- Hook that closes over a robot's bar and carries half its pull; it swings back to let go.
- Datum: its pivot axis. The bar's axis is 24 mm above, with an 11 mm ball bearing on it, 3 mm wide, which the hook holds from above.
- The pivot shaft has a square of 3.44 mm that must turn the hook; retaining compound fills the play.
- In one of the two, a 2 mm pin for the opening link presses in 12 mm behind the pivot.
- When shut, the hook rests against an upright wall in the plane of both axes. A recess of 5.2 mm radius surrounds the pivot.
- Load: 75 N upward. It must open under load with little force, through 20.5 degrees, and let the bearing push past from above without power.
- A reflex sensor looks at its side from 0.8 mm.
- Two a year.

Opening under load decides the shape. The hook's inner face is an arc of 24 + 5.5 = 29.5 mm about the pivot, so the 75 N points at the pivot and neither opens nor locks it. Above the tip a 25 degree ramp lets the bearing push the hook aside.

I cut it by laser from 2 mm 42CrMo4, with stock left on the hook, and mill the arc and tip, since the bearing rolls there. The back leg is 4.7 mm wide. The load acts 8.2 mm from its middle and gives about 90 MPa.

A broached 3.5 mm square always goes over the shaft's 3.44 mm. The straight front edge meets the wall up to 15 mm above the pivot, and the round 9 mm boss clears the recess. Nickel plating gives the sensor a bright face.

CAD program (build123d, mm):

```python
"""Claw."""

import math
from build123d import *

CLAW_BEARING = (5, 11, 3)
CLAW_DROP = 24
CLAW_T = 2
CLAW_BOSS, CLAW_TAIL, CLAW_TAIL_D = 9, 12, 7
CLAW_TIP, CLAW_THROAT, CLAW_BACK, CLAW_TOP = -4.5, 5.8, 10.5, 35
CLAW_TIP_T, CLAW_TIP_R, CLAW_RAMP = 1.2, 0.5, 25
CLAW_STOP, CLAW_NECK, CLAW_WAIST = 15, 19, 8
CLAW_R = CLAW_DROP + CLAW_BEARING[1] / 2
CLAW_SQUARE = 3.5
PIN_D = 2
UP = (Align.CENTER, Align.CENTER, Align.MIN)


def hole(at, along, d, depth):
    with Locations(Plane(at, z_dir=along)):
        Cylinder(d / 2, depth, align=UP, mode=Mode.SUBTRACT)


def claw_outline(stock=0.0):
    """The hook's face is an arc about the pivot, so the load neither opens nor jams it; on the ramp above, the bearing pushes the claw aside, so the hands snap on without power."""
    ramp_foot = math.sqrt(CLAW_R**2 - CLAW_TIP**2) + CLAW_TIP_T
    ramp_head = CLAW_TIP + (CLAW_TOP - ramp_foot) / math.tan(math.radians(CLAW_RAMP))
    with BuildSketch() as sketch:
        Polygon((0, 0), (0, -CLAW_TAIL_D / 2), (CLAW_TAIL, -CLAW_TAIL_D / 2), (CLAW_TAIL, CLAW_TAIL_D / 2), (CLAW_BACK, CLAW_WAIST), (CLAW_BACK, CLAW_TOP), (ramp_head, CLAW_TOP), (CLAW_TIP, ramp_foot),
                (CLAW_TIP, CLAW_NECK), (CLAW_THROAT, CLAW_NECK), (0, CLAW_STOP), align=None)
        with BuildSketch(mode=Mode.SUBTRACT):
            Circle(CLAW_R - stock)
            with Locations((CLAW_THROAT, CLAW_NECK)):
                Rectangle(CLAW_TOP, CLAW_TOP, align=(Align.MAX, Align.MIN), mode=Mode.INTERSECT)
        Circle(CLAW_BOSS / 2)
        with Locations((CLAW_TAIL, 0)):
            Circle(CLAW_TAIL_D / 2)
        fillet([v for v in sketch.vertices() if v.Y > CLAW_TOP - 0.1], 4)
        fillet([v for v in sketch.vertices() if v.X < CLAW_TIP + 0.01 and v.Y > CLAW_DROP], CLAW_TIP_R)
        fillet([v for v in sketch.vertices() if abs(v.X - CLAW_THROAT) < 0.01 and CLAW_DROP < v.Y < CLAW_R], 1.5)
    return sketch.sketch


with BuildPart() as claw:
    extrude(claw_outline(), CLAW_T, dir=(0, 0, 1))
    Box(CLAW_SQUARE, CLAW_SQUARE, CLAW_T, align=UP, mode=Mode.SUBTRACT)
    hole((CLAW_TAIL, 0, 0), (0, 0, 1), PIN_D, CLAW_T)

result = claw.part
```
